An instrument deck on two sheet supports sways sideways when its rover crosses rough ground, and two pieces, one fore and one aft, must stop that. In the piece's own leaning plane, measured from the middle between the lower screws, each support offers a flat flange with M6 clearance holes at (±204, 0) and (±204, 70), and its wall stands at ±220 with a 3 mm bend inside; each flange passes up to 11 N m in a jolt of 0.5 g. A body cover reaches up to 9 mm in the middle, as far as 160 to either side, and the deck's underside is at 91; screws can be reached only from the flanges' side, outdoors, and 40 are needed a year.

The supports must be kept square to each other, but the body cover leaves no room for a diagonal. A flat arch with stiff corners does the same work, cut from 3 mm 5052.

Each end has both screws of its flange, 70 mm apart, so the corner's 11 N m become a pair of forces of 11 / 0.07 = 157 N.

The beam between them is 44 mm deep. It runs from 38 to 82 mm, clear of the cover below and the deck above. In its own plane it sees 11,000 / 968 mm³ = 11 MPa, so stiffness decides here, not strength. Toward the legs the lower edge slopes down, with 30 mm radii where it meets the beam, since the moment is largest at the corners.

The ends stop at 216 mm, just clear of the supports' bends. The holes are 8.7 mm, for self-clinching M6 nuts, because no hand gets behind the plate. It stays flat: laser cut, then anodised.

The model, in OpenSCAD:

```openscad
// Sway brace. Screwed to the lips of both side supports, it makes a portal of them that sways at 16 Hz when laden; y runs up the lips, and the brief's zero, midway between the lower screws, is at y = 228 here

$fn = 96;

DECK_W = 440;
PLATE_T = 3;
// up the side supports' lips
BRACE_SCREWS_AT = [228, 298];
BRACE_SCREW_IN = 16;
BRACE_DEPTH = 44;
BRACE_EDGE = 12;
BRACE_NUT_HOLE = 8.7;
INNER_R = 30;
OUTER_R = 4;
eps = 0.1;

// A symmetric outline from its right half.
function both_sides(half) = concat(
    half,
    [for (i = [len(half) - 1 : -1 : 0]) [-half[i][0], half[i][1]]]
);

// A polygon with its inner and outer corners rounded.
module outline(points, inner_r, outer_r) {
    offset(r = outer_r) offset(delta = -outer_r)
        offset(r = -inner_r) offset(delta = inner_r)
            polygon(points);
}

// Round holes down through the plate.
module pierce(points, d) {
    for (p = points)
        translate([p[0], p[1], -PLATE_T - eps])
            cylinder(d = d, h = PLATE_T + 2 * eps);
}

BRACE_SCREWS = both_sides([for (at = BRACE_SCREWS_AT) [DECK_W / 2 - BRACE_SCREW_IN, at]]);

half = DECK_W / 2 - BRACE_SCREW_IN + BRACE_EDGE;
foot = BRACE_SCREWS_AT[0] - BRACE_EDGE;
top = BRACE_SCREWS_AT[1] + BRACE_EDGE;

difference() {
    translate([0, 0, -PLATE_T])
        linear_extrude(height = PLATE_T)
            outline(both_sides([
                [half - 70, top - BRACE_DEPTH],
                [half - 2 * BRACE_EDGE, foot],
                [half, foot],
                [half, top]
            ]), INNER_R, OUTER_R);
    pierce(BRACE_SCREWS, BRACE_NUT_HOLE);
}
```
